A labelling machine hangs beside a 110 mm square column on a sliding carriage. Two of these side plates, 136 mm apart inside, join the carriage's other members. Positions are x from the column's axis toward the machine, and height above the floor at one setting.

- Cross webs meet the inner face at x = ±68 to ±76, heights 960 to 1020 and 1360 to 1420.
- The lifting nut's shelf meets it at x = -150 to -80, height 1240 to 1248.
- The machine's mounting flange stands at x = 217, height 1309 to 1396.
- Four glides with M8 studs bear on the column, at x = ±28, heights 990 and 1390. They must be adjustable.
- The machine's cover fills the space beyond x = 115 below height 1300.
- Its valve box and hoses fill the space from x = 120 to the flange above height 1390.
- Load on the pair: 62 kg, centred 300 mm from the column's axis along x and, with the machine's telescopic arm out, about 170 mm to one side of it, across the plates.
- 120 a year, for dry halls.

All the connections lie in one plane, so a flat plate can reach them. I laser-cut it from 8 mm S235, which welds readily to webs, shelf and flange and is thick enough to tap M8 for the glides.

The outline follows the neighbours. A tail runs back to x = -160 for the nut's shelf. An arm 77 mm deep reaches forward to the flange, and the edge below it steps back around the machine's cover. Each plate carries half the weight, 300 N. The plates' middles are 144 mm apart, so the load's offset to one side adds up to 608 N x 0.17 m / 0.144 m = 720 N to the nearer one. At the arm's root that plate carries at most 1,020 N x 0.183 m = 187 N m. With a section modulus of 8 x 77² / 6 = 7,900 mm³ that is 24 MPa, so stiffness and welding set the thickness, not strength.

Between the glide rows little material is needed. A 104 x 195 mm window with 20 mm corners saves 1.25 kg and leaves a 32 mm leg on each side. The lower body is 168 mm wide, which leaves 8 mm outside each web for the weld.

The part in CadQuery (millimetres):

```python
"""Carriage cheek. x runs from the column's axis toward the machine, y is the height above the floor, and z the plate's thickness."""

import cadquery as cq

WELD_T = 8
CHEEK_OUTLINE = [(-160, 1230), (-84, 1230), (-84, 960), (84, 960), (84, 1285), (100, 1285), (115, 1312), (217, 1312), (217, 1389), (117, 1389), (85, 1447), (12, 1447), (-30, 1422), (-80, 1422), (-160, 1330)]
CHEEK_WINDOW = (-52, 52, 1030, 1225)
GLIDE_Z = (990, 1390)
GLIDE_AT = (-28, 28)

x0, x1, y0, y1 = CHEEK_WINDOW
window = (
    cq.Workplane("XY")
    .center((x0 + x1) / 2, (y0 + y1) / 2)
    .rect(x1 - x0, y1 - y0)
    .extrude(WELD_T)
    .edges("|Z")
    .fillet(20)
)

glide_holes = (
    cq.Workplane("XY")
    .pushPoints([(x, z) for x in GLIDE_AT for z in GLIDE_Z])
    .circle(8 / 2)
    .extrude(WELD_T)
)

# every corner is rounded but the two at the machine end
cheek = (
    cq.Workplane("XY")
    .polyline(CHEEK_OUTLINE)
    .close()
    .extrude(WELD_T)
    .edges("|Z and (not >X)")
    .fillet(6)
    .cut(window)
    .cut(glide_holes)
)

result = cheek
```
